Rollers guide a square tube in a telescoping shaft and pass its torque on. Each roller is a ball bearing 6 × 13 × 5 mounted on the side of an ear, and needs a part to carry it.
- The ear has an M4 thread for the roller's screw. A shim 0.5 thick and 8 outside keeps the bearing off the ear.
- The thread can lie 0.25 mm too near to the tube or too far from it. The fitter has to bring the roller into light contact, then lock it there.
- The bearing's inner ring must be clamped; its outer ring must run free.
- Up to 230 N acts on the roller, square to its axle.
- It is set with a hand spanner, in a dry, dusty hall.
- 480 a year.

The screw's place is fixed and the roller's has to move, so the bush's hole is off centre. A throw of 0.3 mm covers the 0.25 with a little to spare.

The shank is 5.99 in diameter, to fit the bearing, and the hole is 4.1, to pass an M4 screw. That leaves 0.65 mm of wall on the thin side, so more throw would soon cost the wall. The load passes through it to the screw in compression.

The shank is 4.8 long in a 5 mm bearing. The head therefore meets the inner ring before the shank reaches the shim, and the screw clamps the ring. The head is a hexagon, 8 across flats and 2 thick: a spanner turns it to set the roller and holds it while the screw is tightened.

It is turned from 303 stainless, which cuts cleanly at this size and needs no coating on the fit; the flats are milled.

The part in CadQuery (millimetres):

```python
"""Eccentric bush."""

import math
import cadquery as cq

B686 = (6, 13, 5, 8.2)
THROW, ECCENTRIC_AF, ECCENTRIC_HEAD, ECCENTRIC_L, ECCENTRIC_BORE = 0.3, 8, 2, 4.8, 4.1  # sets each roller to the tube

bush = (
    cq.Workplane("XY")
    .polygon(6, ECCENTRIC_AF / math.cos(math.radians(30)))
    .extrude(ECCENTRIC_HEAD)
    .faces("<Z")
    .workplane(origin=(0, 0, 0))
    .circle((B686[0] - 0.01) / 2)
    .extrude(ECCENTRIC_L)
    .faces("<Z")
    .edges()
    .chamfer(0.2)
    .faces(">Z")
    .workplane(origin=(0, THROW, 0))
    .hole(ECCENTRIC_BORE)
)

result = bush
```
